- Ends a carriage's travel along a girder: it holds the rubber buffer that the carriage strikes.
- Datum: the girder's top face and its centreline.
- Girder's top flange: 220 mm wide.
- Buffer: 60 mm in diameter, with an M12 stud 14 mm long. The carriage strikes it 116.5 mm up.
- Behind the stop, on the centreline, stands a gusset 10 mm thick, 70 mm deep and 170 mm high.
- Load: 1.9 t arrives at 0.5 m/s with its drive still pushing, and two stops share it. With the buffer pressed in by 30 mm, that is about 17 kN on each.
- 80 are needed a year.

A push of 17 kN at 116.5 mm gives 2.0 kN m at the girder. The stop is an upright S235 plate, 110 x 190 x 15 mm, welded to the flange and the gusset. Plate and gusset together have a section modulus of about 18,500 mm³ at the root, so the stress is 107 MPa. The plate alone, with 110 x 15² / 6 = 4,125 mm³, would see 480 MPa and fold.

The 15 mm also gives the buffer's 14 mm stud its full thread. The M12 hole lies 116.5 mm up, where the carriage strikes, and the plate backs the whole buffer. At 110 mm it stays well inside the flange, which leaves room for the welds.

The plate is laser-cut; the hole is drilled and tapped in a jig after welding.

The part in CadQuery (millimetres):

```python
"""Girder stop, lying flat: x = 0 is the girder's centreline, y runs up from its top face, and the buffer sits on the face z = 15."""

import cadquery as cq

SEAT_T = 19.5
GUIDE_T = 25
BLOCK_TOP = 82
GUIDE_RISE = SEAT_T + GUIDE_T + BLOCK_TOP  # from a beam's top to the plate that rides on it
Y_STOP_W = 110
Y_STOP_H = 190
Y_STOP_T = 15
Y_BUFFER_UP = GUIDE_RISE - 10


def make_girder_stop():
    return (
        cq.Workplane("XY")
        .box(Y_STOP_W, Y_STOP_H, Y_STOP_T, centered=(True, False, False))
        .faces(">Z")
        .workplane(origin=(0, 0, Y_STOP_T))
        .pushPoints([(0, Y_BUFFER_UP)])
        .hole(12)
    )


result = make_girder_stop()
```
